Two of these keep a wheelbarrow's wheel in the middle of its fork, one on each side.

- Datum: the middle of the wheel. The bearing's outer face is 42 mm away and the end of the fixed axle 63.7 mm away, where a steel bracket is clamped against it.
- The part sits loosely on the 19.96 mm axle between bearing and bracket.
- It may touch only the bearing's inner ring, which is 27 mm across; the seal outside that must stay free.
- The wheel should keep about 1 mm of end play in all.
- Side thrust when the barrow leans: about 700 N.
- Rain and grit.
- 40,000 a year.

Half of the 1 mm end play falls on each side, so the length is 63.7 − 42 − 0.5 = 21.2 mm.

The outside diameter is 25 mm, which stays about 0.5 mm inside the edge of the inner ring even when the spacer hangs off centre, and so clears the seal. A 2 mm wall leaves a 21 mm bore, about 1 mm wider than the axle, so plating and a little dirt do not jam it. The section is 145 mm², and 700 N presses it with 5 MPa.

That makes it a plain length of S235 tube, sawn, tumbled to remove burrs that would eat into the end play, and zinc plated.

CAD program (OpenSCAD, mm):

```openscad
// Spacer. The origin is the middle of the end that faces the bearing, not the middle of the wheel; z runs outward along the axle.

$fn = 96;

oval_w = 20;
rail_x = 78;
end_play = 1;
fork_play = 0.6;  // lets the wheel in between the coated brackets, until the bolt draws them in
spacer_d = 25;
spacer_wall = 2;
bracket_t = 4;
hub_l = 88;
hub_lip = 2;
fork_w = 2 * (rail_x - oval_w / 2 - bracket_t);
axle_l = fork_w - fork_play;
bearing_face = hub_l / 2 - hub_lip;
spacer_l = (axle_l - end_play) / 2 - bearing_face;
outside = spacer_d;
bore = spacer_d - 2 * spacer_wall;
length = spacer_l;
eps = 0.01;

difference() {
    cylinder(d = outside, h = length);
    translate([0, 0, -eps])
        cylinder(d = bore, h = length + 2 * eps);
}
```
